This piece of cloth covers the middle finger's base joint on a powered therapy glove, and joins a non-stretch panel on the back of the hand to the finger's sleeve; 20,000 are needed a year. Measured from the joint's axis, the panel ends 12 mm behind, the sleeve (25 mm wide and 23 mm thick outside) starts 32 mm ahead, the next fingers' cloth begins 14 mm to either side, and 2.4 mm anchor studs pass through at 15 and 21 mm behind and 29 mm ahead. The joint rests at 36° and moves from 0 to 70°, separate cords carry the drive's thrust past it, and a therapist must be able to lay the glove on a limp hand from above.

The cloth must lengthen as the knuckle bends. Its outside lies 11.5 mm above the axis, so 70° asks for 11.5 x 1.22 = 14 mm. That calls for a knitted foam laminate, 1.5 mm thick, which stretches and is soft on the skin.

It is heat-set over a pad in the resting bend of 36°. From there it gives about 7 mm either way, where a piece set straight would have to stretch by the whole 14 mm.

The strip is 28 mm wide and fills the space between its neighbours. At the rear it laps on the back panel by about 16 mm, so both rear studs clamp two layers. Its sides stop 7 mm below the axis and leave the underside open for laying the glove on. The front edge ends at the sleeve's seam. There the finger leans 2 mm toward the index finger, so its side reaches 14.7 mm, and a cut at 14 mm would thin the cloth on that side from 1.5 to 0.8 mm over the last 10 mm. From 20 mm ahead of the axis onward, where the index finger lies further out, that edge therefore runs out to 15 mm, and the cloth keeps its full thickness up to the seam. The three holes are 2.8 mm, which gives the studs 0.2 mm all round where hole and stud are in line. So each is punched square to the cloth: if the rear two ran parallel to the front one, they would stand 36° off their studs and leave them no play at the faces of the cloth.

The part in FreeCAD (millimetres):

```python
"""Middle gusset."""

import math
import FreeCAD as App
import Part
from FreeCAD import Vector


def aimed(at, yaw=0, pitch=0, roll=0):
    return App.Placement(Vector(*at), App.Rotation(yaw, pitch, roll))


CLOTH = 1.5  # foam laminate with a brushed loop face: knitted and stretchy in gussets and sleeves, with a woven backing that doesn't stretch in back panel and straps
SEAM_LIFT = 0.16  # back and palm side are widest at this share of their height from the side seam, which lies at the height of the joints' axes
KNUCKLE_R, TAIL, VALLEY_R, VALLEY_ANGLE, PAD_SPARE = 20, 8, 1.6, 50, 2.5
NOSE, NOSE_R = 8.5, 24  # the round of a fingertip, over which the seam curves up toward the nail
HALVES = ((12.5, 11.5), (12.5, 11), (11.5, 9.5))  # half width and height of each phalanx
KNUCKLE, AIM, LENGTHS, ANGLES, ANCHORS = (0, 0, 0), (1, -3, 5), (46, 28, 24), (36, 18, 8), (25, 39)
GUSSET = (-14, 14, 29, 7)
WRIST = [(-33, -7), (-30.5, 5), (-23, 12.5), (-13, 15), (-2, 15), (9, 15), (19, 12.5), (26.5, 5), (29, -7), (26.5, -19), (19, -26.5), (9, -29), (-2, -29), (-13, -29), (-23, -26.5), (-30.5, -19)]
WEBS = [(-38, -35), (-34, -25), (-27, -17), (-14, -13), (0, -12), (14, -15), (26, -19), (32, -24), (34, -30), (33, -36), (28, -40), (20, -40), (6, -39), (-13, -39), (-27, -41), (-35, -41)]
PALM = {
    (-140, 0, 0): WRIST, (-120, 0, 0): WRIST, (-100, 0, 0): WRIST,
    (-82, 0, 0): [(-38, -9), (-34, 4), (-25, 12.5), (-14, 15), (-2, 15), (9, 15), (20, 12.5), (28, 4), (30, -9), (26, -24), (20, -36), (9, -39), (-3, -34), (-15, -31), (-27, -29), (-36, -21)],
    (-64, 0, 0): [(-47, -14), (-40, -1), (-28, 11), (-16, 14.5), (-3, 15), (10, 14.5), (23, 11), (32, 2), (36, -12), (31, -29), (27, -45), (17, -48), (0, -38), (-15, -31), (-29, -30), (-42, -25)],
    (-45, 0, 0): [(-51, -19), (-41, -8), (-29, 3), (-16, 10), (-2, 12), (12, 11), (26, 7), (36, -2), (42, -15), (47, -31), (46, -47), (26, -46), (6, -35), (-13, -29), (-30, -29), (-45, -28)],
    (-25, 0, 0): [(-51, -21), (-41, -10), (-29, 1), (-15, 6), (0, 7.5), (14, 7), (27, 4), (36, -4), (40, -15), (41, -27), (36, -36), (22, -33), (6, -28), (-13, -26), (-30, -28), (-44, -29)],
    (-7, 0, 15): [(-49, -22), (-41, -12), (-29, 0), (-14, 5.5), (0, 7), (14, 6), (27, 3), (34, -3), (36, -11), (36, -21), (31, -27), (20, -26), (6, -24), (-13, -24), (-30, -27), (-43, -29)],
    (8, 0, 30): [(-44, -27), (-37, -17), (-28, -6), (-14, -2), (0, 0), (14, -3), (27, -7), (33, -12), (35, -18), (34, -24), (29, -28), (20, -28), (6, -27), (-13, -28), (-29, -33), (-40, -34)],
    (18, 0, 36): WEBS, (20, -22, 36): WEBS,
}
AXIS_H = 10  # height above the cloth of the chain of bellows that drives the finger
STUD_PITCH = 6
CLOTH_HOLE = 2.8
ROOT_TAB = (20, 7)
FAR = 200


def frames():
    """The metacarpal, then each phalanx, with its origin on its joint and Y along the axis."""
    out = [aimed(KNUCKLE, *AIM)]
    for length, angle in zip((0, *LENGTHS), ANGLES):
        out.append(out[-1] * aimed((length, 0, 0), 0, angle))
    return out


bones = frames()
# How much longer than each of its two bones the chain is where it passes the bent base joint.
chain_corner = (HALVES[0][1] + AXIS_H) * math.tan(math.radians(ANGLES[0] / 2))
# From the base joint back to the heel of the root tab.
root_reach = ANCHORS[0] - chain_corner + ROOT_TAB[0]


def spline(points, parameters, periodic=False):
    curve = Part.BSplineCurve()
    curve.interpolate(Points=points, PeriodicFlag=periodic, Parameters=[float(p) for p in parameters])
    return curve


def arch(w, h, side):
    """Points on the back (side 1) or the palm side (-1) of a digit, an arc of an ellipse from one side seam to the other."""
    lift = SEAM_LIFT * h
    start = -math.asin(lift / (h - lift))
    return [Vector(0, side * w * math.cos(t), side * (lift + (h - lift) * math.sin(t))) for t in (start + (math.pi - 2 * start) * k / 10 for k in range(11))]


def finger_section(place, w, h):
    """Both sides of a digit."""
    return Part.Wire([spline([place.multVec(p) for p in arch(w, h, side)], range(11)).toShape() for side in (1, -1)])


def digit_line():
    """The middle of a digit, from under the heel of its root tab to where its tip begins to round."""
    end = LENGTHS[-1] + CLOTH - NOSE
    points = [bones[0].multVec(Vector(-root_reach, 0, 0)), *(b.Base for b in bones[1:]), bones[-1].multVec(Vector(end, 0, 0))]
    edges, start = [], points[0]
    for a, b, c in zip(points, points[1:], points[2:]):
        back, ahead = (a - b).normalize(), (c - b).normalize()
        half = back.getAngle(ahead) / 2
        trim = KNUCKLE_R / math.tan(half)
        middle = b + (back + ahead).normalize() * (KNUCKLE_R / math.sin(half) - KNUCKLE_R)
        edges.append(Part.LineSegment(start, b + back * trim).toShape())
        edges.append(Part.Arc(b + back * trim, middle, b + ahead * trim).toShape())
        start = b + ahead * trim
    edges.append(Part.LineSegment(start, points[-1]).toShape())
    return edges


path = digit_line()


def digit_row(run, under):
    """Place, half width and height of a digit, so far beyond its base joint and so far under the outside of the cloth."""
    w, h = HALVES[0]
    for i in range(1, len(LENGTHS)):
        t = min(max((run - sum(LENGTHS[:i]) + 8) / 16, 0), 1)
        w, h = (v + (b - a) * t * t * (3 - 2 * t) for v, a, b in zip((w, h), HALVES[i - 1], HALVES[i]))
    rest = run + root_reach
    for i, edge in enumerate(path):
        if rest <= edge.Length or i == len(path) - 1:
            break
        rest -= edge.Length
    t = edge.FirstParameter + (edge.LastParameter - edge.FirstParameter) * rest / edge.Length
    way, across = edge.tangentAt(t), bones[0].Rotation.multVec(Vector(0, 1, 0))
    return App.Placement(edge.valueAt(t), App.Rotation(way, across, way.cross(across), "XZY")), w - under, h - under


def digit_last(under):
    """A digit, from the back of the hand to its tip, so far under the outside of the cloth."""
    length = sum(edge.Length for edge in path)
    count = round(length / 5)
    rows = [digit_row(length * k / count - root_reach, under) for k in range(count + 1)]

    turns = [math.radians(t) for t in (20, 40, 57, 71, 82)]
    ahead = [lambda x: aimed((x, 0, 0)), lambda x: aimed((0, 0, NOSE_R), 0, -math.degrees(x / NOSE_R)) * aimed((0, 0, -NOSE_R))]
    tail, nose = ([(place * step(depth * math.sin(t)), w * math.cos(t), h * math.cos(t)) for t in turns]
                  for (place, w, h), depth, step in zip((rows[0], rows[-1]), (under - TAIL, NOSE - under), ahead))
    return Part.makeLoft([finger_section(*row) for row in (*tail[::-1], *rows, *nose)], True, False, False, 8)


def palm_last(under):
    """Wrist, back of the hand and the webs between the fingers, so far under the outside of the back panel."""
    places = [aimed((x, 0, z), 0, lean) for x, z, lean in PALM]
    runs = [0.0]
    for a, b in zip(places, places[1:]):
        runs.append(runs[-1] + (b.Base - a.Base).Length)
    grain = [spline([place.multVec(Vector(0, *row[k])) for place, row in zip(places, PALM.values())], runs) for k in range(len(WRIST))]
    loop = lambda points: spline(points, range(len(points) + 1), True)
    wires = []
    for run in (runs[-1] * k / 30 for k in range(31)):
        ring, behind = (loop([line.value(t) for line in grain]) for t in (run, run - 0.1))
        facing = (ring.value(8) - ring.value(0)).cross(ring.value(4) - ring.value(0)).normalize()
        points = []
        for t in range(len(grain)):
            at = ring.value(t)
            inward, step = (ring.value(t + 0.01) - at).cross(facing).normalize(), at - behind.value(t)
            points.append(at + inward * (under * math.hypot(1, step.dot(inward) / step.dot(facing))))
        wires.append(Part.Wire([loop(points).toShape()]))
    return Part.makeLoft(wires, True, False, False, 8)


# The frame of a digit's cloth, on its base joint and along its first phalanx; the fingers' frames share the glove's Y.
stall = aimed((KNUCKLE[0], 0, KNUCKLE[2]), 0, AIM[1] + ANGLES[0])


def hand_last(under):
    """The palm with its digit, so far under the outside of the gussets; the back panel lies one thickness down."""
    return palm_last(under - CLOTH).fuse(digit_last(under)).transformed(stall.inverse().toMatrix())


def cloth_pad(last, low, high):
    """What a piece of cloth is set over: its last as far as a little beyond the cut edges, with the steep valleys between palm and digits rounded."""
    spare = Vector(PAD_SPARE, PAD_SPARE, PAD_SPARE)
    block = last.common(Part.makeBox(*(high - low + spare * 2), low - spare))
    curved = [face for face in block.Faces if not isinstance(face.Surface, Part.Plane)]

    def normal(face, p):
        return face.normalAt(*face.Surface.parameter(p))

    def steep(edge):
        sides = [face for face in curved if any(edge.isSame(e) for e in face.Edges)]
        if len(sides) != 2:
            return False
        points = edge.discretize(Number=11)
        within = any(all(a <= v <= b for a, v, b in zip(low, p, high)) for p in points)
        return within and any(math.degrees(normal(sides[0], p).getAngle(normal(sides[1], p))) > VALLEY_ANGLE for p in points)

    valleys = [edge for edge in block.Edges if steep(edge)]
    return block.makeFillet(VALLEY_R, valleys) if valleys else block


def covering(outside, inside, low, high, studs):
    cloth = outside.common(Part.makeBox(*(high - low), low)).cut(inside)
    for place in studs:
        hole = Part.makeCylinder(CLOTH_HOLE / 2, 4 * CLOTH, Vector(0, 0, -2 * CLOTH))
        cloth = cloth.cut(hole.transformed(place.toMatrix()))
    return cloth


def stations():
    """The middle of the forks of a digit's root and middle anchor."""
    (root, link), height = ANCHORS, HALVES[0][1] + AXIS_H
    return [bones[0] * aimed((chain_corner - root, 0, height)), bones[1] * aimed((link - chain_corner, 0, height))]


# The studs in the frame of the digit's cloth, each with its own direction, so that its hole is square to the cloth.
stall_studs = [stall.inverse() * place * aimed((side * STUD_PITCH / 2, 0, -AXIS_H - CLOTH / 2)) for place in stations() for side in (-1, 1)]

# Gusset and back are flatlocked between the two studs of the middle anchor, so that its tab bridges the seam.
cross_seam = (stall.inverse() * stations()[1] * aimed((0, 0, -AXIS_H))).Base.x

LEAN_X, LEAN_Y = 20, 15  # from so far ahead of the axis, the edge toward the index finger runs out so far, past the side of the leaning finger
y0, y1, back, depth = GUSSET
low, high = Vector(-back, y0, -depth), Vector(cross_seam, y1, FAR)

strip = covering(hand_last(0), cloth_pad(hand_last(CLOTH), low, high), low, Vector(high.x, LEAN_Y, high.z), stall_studs[:3])
# behind that, the index finger's cloth begins at the plain edge
strip = strip.cut(Part.makeBox(FAR, FAR, FAR, Vector(LEAN_X - FAR, high.y, -FAR / 2)))

result = strip
Part.show(result)
```
